Job: a floor for a drone's battery to stand on, hung from four posts.

Lay it out from the hub's axis, x outward. The pack is 137 x 104 mm, weighs 4.5 kg and is centred at x 296.5, y 0. The posts stand on the floor at x 236 and 374, y ±62, each held by an M4 screw from below. Low kerbs, 2 mm thick, keep the pack in place. Each has 20 mm tabs pointing down: at x 270 and 340 on the lines y ±62, and at y ±35 on the line x 374. A 25 mm strap, 1.2 mm thick, goes round pack and floor at the pack's middle.

A firm landing multiplies the weight by 2.5. Rain and spray must run off. Keep it light and non-conducting. We build 400 a year.

Landing puts 110 N on this floor. A flat piece of 3 mm phenolic laminate carries that, insulates and can be routed in one setting.

The plate is 148 x 134 mm, with a round ear of 9 mm radius at each post so that the screws have material around them. Slots take the kerbs' tabs with 0.2 mm of play. Two more slots, close beside the pack, let the strap pass under the floor.

Two openings, 32 x 76 mm, save weight and let water out. Between them a 42 mm band stays whole, and the strap pulls against that.

The weakest sections are beside the openings. With all 110 N at the pack's centre, 48 N on the outer posts bends the floor by 2.7 N m at the outer opening's edge. On 87 mm³ that is 31 MPa, which the laminate bears.

CAD program (CadQuery, mm):

```python
"""Cage floor."""

import cadquery as cq

CLEAR = {3: 3.4, 4: 4.5, 5: 5.5, 6: 6.6}
PLATE_T = 3
WALL_T = 2
TAB_L = 20
TAB_PLAY = 0.2
PACK_X = 296.5
PACK_W = 104
CAGE_CORNER = 4
POST_X = (236, 374)
POST_Y = 62
CAGE_EAR_R = 9
CAGE_TABS = (-35, 35)
CAGE_WALL_X = sum(POST_X) / 2
BELT_W = 25
POSTS = [(x, y) for x in POST_X for y in (-POST_Y, POST_Y)]
SIDE_SLOTS = [(CAGE_WALL_X + s, y) for y in (-POST_Y, POST_Y) for s in CAGE_TABS]
END_SLOTS = [(POST_X[1], s) for s in CAGE_TABS]


def tab_slot(wp, angle=0):
    width = WALL_T + TAB_PLAY
    return wp.slot2D(TAB_L + TAB_PLAY + width, width, angle)


# plate with an ear round each post
ears = cq.Workplane("XY").pushPoints(POSTS).circle(CAGE_EAR_R).extrude(PLATE_T)
floor = (
    cq.Workplane("XY")
    .moveTo(CAGE_WALL_X, 0)
    .rect(POST_X[1] - POST_X[0] + 10, 2 * POST_Y + 10)
    .extrude(PLATE_T)
    .union(ears)
)

# inner corners where the ears meet the plate's sides
floor = (
    floor.edges("|Z")
    .filter(
        lambda e: abs(abs(e.Center().y) - POST_Y - 5) < 0.01
        or abs(abs(e.Center().x - CAGE_WALL_X) - (POST_X[1] - POST_X[0]) / 2 - 5) < 0.01
    )
    .fillet(CAGE_CORNER)
)

# post holes, tab slots and belt slots
holes = cq.Workplane("XY").pushPoints(POSTS).circle(CLEAR[4] / 2).extrude(PLATE_T)
side_slots = tab_slot(cq.Workplane("XY").pushPoints(SIDE_SLOTS)).extrude(PLATE_T)
end_slots = tab_slot(cq.Workplane("XY").pushPoints(END_SLOTS), 90).extrude(PLATE_T)
belt_slots = (
    cq.Workplane("XY")
    .pushPoints([(PACK_X, side * (PACK_W / 2 + 1.5)) for side in (-1, 1)])
    .slot2D(BELT_W + 1 + 3, 3)
    .extrude(PLATE_T)
)

# windows under the pack
windows = (
    cq.Workplane("XY")
    .pushPoints([(PACK_X + side * 37, 0) for side in (-1, 1)])
    .rect(32, 76)
    .extrude(PLATE_T)
    .edges("|Z")
    .fillet(8)
)

result = floor.cut(holes).cut(side_slots).cut(end_slots).cut(belt_slots).cut(windows)
```
